Leaves would soon blind a pool robot's fine filter, so a coarse cage hangs inside the filter basket and catches them first. Datum: the middle of the basket's underside, z up.

- It hangs on a collar, 117.4 x 213.4 mm outside and about 112 x 208 mm inside, with its top at z = 193. At the middle of each short side a moulding stub up to 0.8 mm high may stand on the collar, at y = ±105.35. At the middle of each long side a rivet head stands 1 mm into the collar's inside, at z = 186, which leaves 110.3 mm between the two.
- The lid presses down on the hung edge at z = 194.8. Inside that edge there is room up to z = 203, but for two ribs at y = ±39 that reach down to z = 201.
- Ribs of the fine panels leave 112 x 208 mm free, and water must spread between them and the cage.
- The water enters through a box on the basket's floor, x -34.8 to 8.8, y ±84.8, 24 mm high. The floor swings down to empty everything, the cage's dirt included.
- A 100 µm mesh sleeve will be heat-sealed to its inside.
- It must hold 3 litres, 1 kg wet, and lift out by hand. 100,000 a year.

If the floor is to empty the cage as well, the cage can't have a bottom of its own. It ends in a narrow ledge round an opening of 82 x 178 mm, which passes the inlet box with 4 mm to spare.

A rim 1.8 mm thick lies on the collar, and the lid traps it there. Two notches in its underside clear the stubs. As the cage has 1.4 mm of play toward either short side, they run in to the wall, to y = ±102.7. If they reached only 1.3 mm inward from the stubs' middle, to ±104.05, they would clear the stubs while the cage hangs in the middle, but the rim could ride up on one when it shifts. Two ears on the short sides stand 6 mm above the rim for finger and thumb of each hand. The cage is to be lifted out empty, once the floor has dropped the dirt: lifted full, it would leave most of it in the basket.

The walls lean in by 1.2 degrees toward the bottom. The cage then lifts out freely, and the gap to the fine panels grows from 2 mm at the top to nearly 7 mm below, where water can spread. Above the inlet box about 3.4 litres remain.

Each long side has four windows 39 mm wide and each short side three of 26 mm. The ribs between them give the mesh something to be sealed to. At its foot the ledge does that: the windows start at the wall's inner face, and leave the ledge whole and 7.8 mm wide. If they started 1.9 mm inside that face, a slot of that width along each of them would let dirt past the mesh to the fine panels. The sleeve is cut 5 mm longer than it takes to reach the ledge, turned in at its foot and sealed flat to the ledge. It can be slit at the corners. The cage is PP, 1.8 mm thick. As the windows are open below, outside the ledge, and narrow toward the top, the two halves of a plain mould form them without slides; closed at their feet, they would need four.

The model, in CadQuery:

```python
"""Coarse basket. Hangs by its rim on the collar, and lifts out by two ears. Its bottom is open, so the basket's floor empties both."""

import cadquery as cq

WALL = 2.5
DRAFT = 0.7
FAR = 400  # reach of trimming bodies
BASKET = (130, 226)
COLLAR_HEIGHT = 193
CAGE_WALL = 1.8


def basket_plan(inset, r=9):
    length, width = (v - 2 * inset for v in BASKET)
    return cq.Sketch().rect(length, width).vertices().fillet(max(r - inset, 2))


CAGE_Z, CAGE_LEAN, CAGE_INSET, CAGE_FLOOR = (WALL + 0.5, COLLAR_HEIGHT + CAGE_WALL), 1.2, 10.3, 24
GATE_RELIEF = 0.8  # the basket frame's gates lie on its collar; the rim clears their stubs


def cage_body(inset):
    return (
        cq.Workplane("XY", origin=(0, 0, CAGE_Z[1]))
        .placeSketch(basket_plan(CAGE_INSET + inset, 18))
        .extrude(CAGE_Z[0] + inset - CAGE_Z[1], taper=CAGE_LEAN)
    )


def cage_windows():
    """Open down outside the ledge, which stays whole for the mesh's foot, between tapering ribs."""
    length, width = (v / 2 for v in BASKET)
    top = CAGE_Z[1] - 22
    x0, y0 = length - 16.2, width - 16.2
    sides = cq.Workplane("XY").rarray(x0 + 80, 48, 2, 4).rect(80 - x0, 39).extrude(top, taper=0.55)
    ends = cq.Workplane("XY").rarray(30, y0 + 120, 3, 2).rect(26, 120 - y0).extrude(top, taper=0.55)
    return sides, ends


top, width = CAGE_Z[1], BASKET[1] / 2 - CAGE_INSET

rim = (
    cq.Workplane("XY", origin=(0, 0, COLLAR_HEIGHT))
    .placeSketch(basket_plan(6.5, 14))
    .extrude(top - COLLAR_HEIGHT)
)
cage = cage_body(0).union(rim).cut(cage_body(CAGE_WALL))

ear_outline = (
    cq.Workplane("XZ", origin=(0, 0, top))
    .rect(38, 12)
    .extrude(-FAR)
    .edges("|Y")
    .fillet(4)
)
ear = (
    cq.Workplane("XY", origin=(0, width - CAGE_WALL / 2, top))
    .rect(40, CAGE_WALL)
    .extrude(6.5, taper=DRAFT)
    .intersect(ear_outline)
)
cage = cage.union(ear).union(ear.mirror("XZ"))

for windows in cage_windows():
    cage = cage.cut(windows)
cage = cage.cut(cq.Workplane("XY").placeSketch(basket_plan(CAGE_FLOOR)).extrude(8))

gate_reliefs = (
    cq.Workplane("XY", origin=(0, 0, COLLAR_HEIGHT))
    .pushPoints([(0, width + 10), (0, -width - 10)])
    .rect(5, 20)
    .extrude(GATE_RELIEF)
)
cage = cage.cut(gate_reliefs)  # in to the wall, as the cage has play

result = cage
```
